This piece closes the right-hand side of a welding robot's hollow boom, and the top as far as the centre line, where it meets its left-hand counterpart. The datum is the underside of the boom's sole at the column's centre.

The sole is 20 mm thick and 360 mm wide, but 520 mm wide over the column, from 410 mm in front to 410 mm behind; the boom's top is at 360 mm. End caps 8 mm thick have their outer faces 3,250 mm in front and 400 mm behind. Five diaphragms are welded inside before this side goes on, and three gussets stand against it within 300 mm of the column's centre. Two lifting bosses are welded on its top. The column supports the sole to 410 mm in front. A slide and arm of 360 kg travel out to 3,005 mm, and with the boom's own weight bend it with about 17 kN m. Its sag under the slide should stay below 0.5 mm. 100 a year.

Stiffness decides here. With 8 mm walls the closed boom has I = 316 × 10⁶ mm⁴, so the slide bends it by 3,530 N × 2,595³ / 3EI = 0.3 mm. The stress at the top is only 17 kN m × 225 mm / I = 12 MPa.

Side and half top are one S355 sheet, laser-cut and folded once, with an 18 mm inside radius. The fold puts a continuous corner where two plates would need a long weld. Splitting the boom along the crown leaves it open while the diaphragms are welded in; this half then closes it with one seam along the top and one along the sole.

The sheet is 3,634 mm long, so it fits between the two end caps. The wall starts on top of the sole, 20 mm up. It is flush with the sole's edge in front of the column, and 80 mm inside it over the column, which leaves room for the gussets. Nothing is screwed to this side or led through it, so it has no holes.

CAD program (build123d, mm):

```python
"""Boom right."""

import math
from build123d import *

RIB_T = 8
BOOM_W, BOOM_T, BOOM_R, BOOM_SOLE, BOOM_TIP, BOOM_REAR = 360, 8, 18, 20, -3250, 400


def outline(*corners):
    """A face through corners (x, y) or (x, y, radius)."""
    ends, edges = [], []
    for before, here, after in zip(corners[-1:] + corners[:-1], corners, corners[1:] + corners[:1]):
        p = Vector(*here[:2])
        a, b = (Vector(*before[:2]) - p).normalized(), (Vector(*after[:2]) - p).normalized()
        r, half = here[2] if len(here) > 2 else 0, math.acos(max(-1, min(1, a.dot(b)))) / 2
        ends.append((p + a * (r / math.tan(half)), p + (a + b).normalized() * (r / math.sin(half) - r), p + b * (r / math.tan(half))) if r else (p,))
    for here, after in zip(ends, ends[1:] + ends[:1]):
        if len(here) > 1:
            edges.append(Edge.make_three_point_arc(*here))
        if (after[0] - here[-1]).length > 1e-6:
            edges.append(Edge.make_line(here[-1], after[0]))
    return Face(Wire(edges))


def folded(path, t, r=None):
    """The section of sheet t thick that lies left of path, with inside bend radius r."""
    r, points = r or t, [Vector(*p) for p in path]
    ways = [(b - a).normalized() for a, b in zip(points, points[1:])]
    right, left = [], []
    for p, a, b in zip(points, ways[:1] + ways, ways + ways[-1:]):
        turn, q = a.cross(b).Z, p + Vector(-(a + b).Y, (a + b).X) * (t / (1 + a.dot(b)))
        radii = (0, 0) if abs(turn) < 1e-9 else (r + t, r) if turn > 0 else (r, r + t)
        right.append((p.X, p.Y, radii[0]))
        left.append((q.X, q.Y, radii[1]))
    return outline(*right, *left[::-1])


def pad(face, span, plane=Plane.XY, mode=Mode.ADD):
    """Extrudes a face drawn on plane between two heights."""
    extrude(plane.offset(min(span)) * face, amount=abs(span[1] - span[0]), dir=plane.z_dir, mode=mode)


side = 1

path = [(side * BOOM_W / 2, BOOM_SOLE), (side * BOOM_W / 2, BOOM_W), (0, BOOM_W)]
with BuildPart() as half:
    pad(folded(path[::side], BOOM_T, BOOM_R), (RIB_T - BOOM_REAR, -BOOM_TIP - RIB_T), Plane.XZ)

result = half.part
```
